- Holds the outer end of a leg's memory wire, feeds it with current and takes up its slack. Used on the left and right legs of a walker.
- Datum: the axis of the vertical M3 foot screw that clamps it.
- Insulating washers sit at both ends, 8.5 mm apart. Their 4.2 mm collars reach 2 mm into the part.
- The wire comes from the body and passes about 7 mm behind the screw. It ends in a flat ring, 4.4 mm across and 0.3 mm thick, for an M2 × 4 screw with a head 3.8 mm wide and 1.3 mm high.
- Take-up: at least 2 mm each way.
- A 1.2 mm lead arrives from the outer side, with a 2.8 mm silicone grommet 2 mm long. It is soldered.
- The wire pulls 5.6 N and carries 0.66 A.
- Room: 12 mm round the screw. Twelve a year.

One block can be terminal and adjuster together if the wire is fixed off the clamping axis. I turn a brass drum, 13 mm in diameter, since brass conducts, solders and takes a small thread well.

The foot screw's hole is 3.2 mm off centre and the wire's M2 thread is 3.6 mm off on the other side. That makes a crank of 6.8 mm, and 20° of turn moves the wire 2.3 mm. The drum sweeps a radius of 9.7 mm, inside the room given.

The clamping hole is 4.3 mm and clears the insulating collars. The wire's ring lies in a recess 1.7 mm deep, which sinks ring and screw head, 1.6 mm together, below the face. The recess is open toward the body and the rear. Both ends have one, so the same piece, turned over, serves the other side.

The lead enters a stepped hole: 2.5 mm wide to squeeze the grommet, then 1.3 mm as a solder cup.

The part in CadQuery (millimetres):

```python
"""Eccentric. A crank on the foot screw: the memory wire's ring is screwed to it, so turning it takes the wire up. The lead in its side feeds the wire.
The origin is the drum's middle, and the foot screw's axis is at x = -3.2. On a left leg, x points to the rear and y outward."""

import cadquery as cq

EDGE = 0.3  # lead-in chamfers
DRILL_POINT = 0.3  # of a drill's diameter
CRANK_SCREW_D = 2  # ISO 1207
ECC_D, ECC_H, ECC_THROW, ECC_HOLE = 13, 8.5, 3.2, 4.3
CRANK_X, RECESS_R, RECESS_DEPTH = 3.6, 2.6, 1.7  # the wire's screw and its recess, at both ends so that one piece serves both sides
LEAD_HOLE = 2.5
GROMMET_L = 2
SOLDER_HOLE, SOLDER_DEPTH = 1.3, 3.8

eccentric = (
    cq.Workplane("XY")
    .circle(ECC_D / 2)
    .extrude(ECC_H / 2, both=True)
    .faces("|Z")
    .edges()
    .chamfer(EDGE)
    .faces(">Z")
    .workplane(origin=(0, 0, 0))
    .pushPoints([(-ECC_THROW, 0)])
    .hole(ECC_HOLE)
    .faces("|Z")
    .edges(cq.selectors.RadiusNthSelector(0))
    .chamfer(EDGE)
)

for end in (1, -1):  # the recesses are open toward the body and the rear
    recess = (
        cq.Workplane("XY", origin=(0, 0, end * ECC_H / 2))
        .center(CRANK_X - RECESS_R + ECC_D / 2, RECESS_R - ECC_D / 2)
        .rect(ECC_D, ECC_D)
        .extrude(-end * RECESS_DEPTH)
        .edges("|Z")
        .fillet(RECESS_R)
    )
    eccentric = eccentric.cut(recess)

eccentric = (
    eccentric.faces(">Z")
    .workplane(origin=(0, 0, 0))
    .pushPoints([(CRANK_X, 0)])
    .hole(CRANK_SCREW_D)
)

for d, depth in ((LEAD_HOLE, GROMMET_L), (SOLDER_HOLE, SOLDER_DEPTH)):  # the grommet's seat, and the lead's solder cup
    floor = ECC_D / 2 - depth
    drill = (
        cq.Workplane("XY")
        .polyline([(0, ECC_D / 2), (0, floor - DRILL_POINT * d), (d / 2, floor), (d / 2, ECC_D / 2)])
        .close()
        .revolve(360, (0, 0, 0), (0, 1, 0))
    )
    eccentric = eccentric.cut(drill)

result = eccentric
```
